A mower's deck hangs from four swinging cranks. The two front hangers fix its place fore and aft. This is the rear hanger, and it must not fight them: the pin spacing of deck and cranks may differ by up to 2 mm either way.

- Datum: the crank's pin, level and across the machine. It carries a flanged plastic bush, 14 mm outside.
- The deck's roof is 3 mm steel with its top 117 mm below the pin. It has a slot for a locating tab, 24 mm long, under the pin.
- A cross rib, 36 mm high, is welded to the hanger's inner side 21 mm ahead of the pin.
- Loads at the pin: 2 kN up or down when the deck is pressed on a stump; 300 N sideways on a slope, with knocks.
- Left and right, 600 a year.

The sideways load decides the thickness, because it bends the lug across its thin direction. I cut it by laser from 7.9 mm mild steel. At the window's widest place, 85 mm below the pin, 300 N gives about 89 MPa. In 4.8 mm plate it would be 248, above yield. The 2 kN along the lug adds only some 10 MPa.

The pin's hole is a level slot, 14.2 mm high and 18.2 long. The bush moves 2 mm each way in it, while the deck's weight still rests on the bush.

From a 16 mm radius round the pin the lug widens to a 64 mm foot, which gives length for the weld. A 24 mm tab drops through the roof and sets its place. The tapered window lightens the middle and leaves two legs; the cross rib meets the front one. The lug is flat and symmetrical, so it fits both sides.

The part in CadQuery (millimetres):

```python
"""Slotted lug."""

from math import acos, asin, atan2, cos, degrees, hypot, radians, sin
import cadquery as cq

WALL = 3.04
SLAB = 7.94
PIVOT_Z = 340
ARM_L = 131
ARM_RISE = 12
LINK_BUSH = (12, 14, 9, 20, 1)
LUG_SLOT = (4, 14.2)
DECK_Z = 250
LUG_FOOT, LUG_R, LUG_WINDOW = 64, 16, (32, 14, 8)  # the window's distance from foot and pin, and its two radii
LUG_TAB = 24  # locates a lug in the deck top


def toward(at, length, angle):
    return at[0] + length * cos(radians(angle)), at[1] + length * sin(radians(angle))


def rise(a, b):
    return degrees(atan2(b[1] - a[1], b[0] - a[0]))


ARM_END = toward((0, 0), ARM_L, 180 - ARM_RISE)

slotted = True

foot = DECK_Z - (PIVOT_Z + ARM_END[1])
lean = rise((0, 0), (LUG_FOOT / 2, foot)) + degrees(acos(LUG_R / hypot(LUG_FOOT / 2, foot)))
lug = (
    cq.Workplane("XZ")
    .moveTo(-LUG_FOOT / 2, foot)
    .lineTo(-LUG_TAB / 2, foot)
    .lineTo(-LUG_TAB / 2, foot - WALL)
    .lineTo(LUG_TAB / 2, foot - WALL)
    .lineTo(LUG_TAB / 2, foot)
    .lineTo(LUG_FOOT / 2, foot)
    .lineTo(*toward((0, 0), LUG_R, lean))
    .threePointArc((0, LUG_R), toward((0, 0), LUG_R, 180 - lean))
    .close()
    .extrude(SLAB / 2, both=True)
)

if slotted:
    opening = cq.Workplane("XZ").slot2D(LUG_SLOT[0] + LUG_SLOT[1], LUG_SLOT[1])
else:
    opening = cq.Workplane("XZ").circle(LINK_BUSH[1] / 2)
lug = lug.cut(opening.extrude(SLAB, both=True))

# The window is a band round two circles, its sides tangent to both
gap, low_r, high_r = LUG_WINDOW
low, high = (0, foot + gap), (0, -gap)
tilt = degrees(asin((low_r - high_r) / (high[1] - low[1])))
window = (
    cq.Workplane("XZ")
    .moveTo(*toward(low, low_r, tilt))
    .lineTo(*toward(high, high_r, tilt))
    .threePointArc((0, high[1] + high_r), toward(high, high_r, 180 - tilt))
    .lineTo(*toward(low, low_r, 180 - tilt))
    .threePointArc((0, low[1] - low_r), toward(low, low_r, tilt))
    .close()
    .extrude(SLAB, both=True)
)

result = lug.cut(window)
```
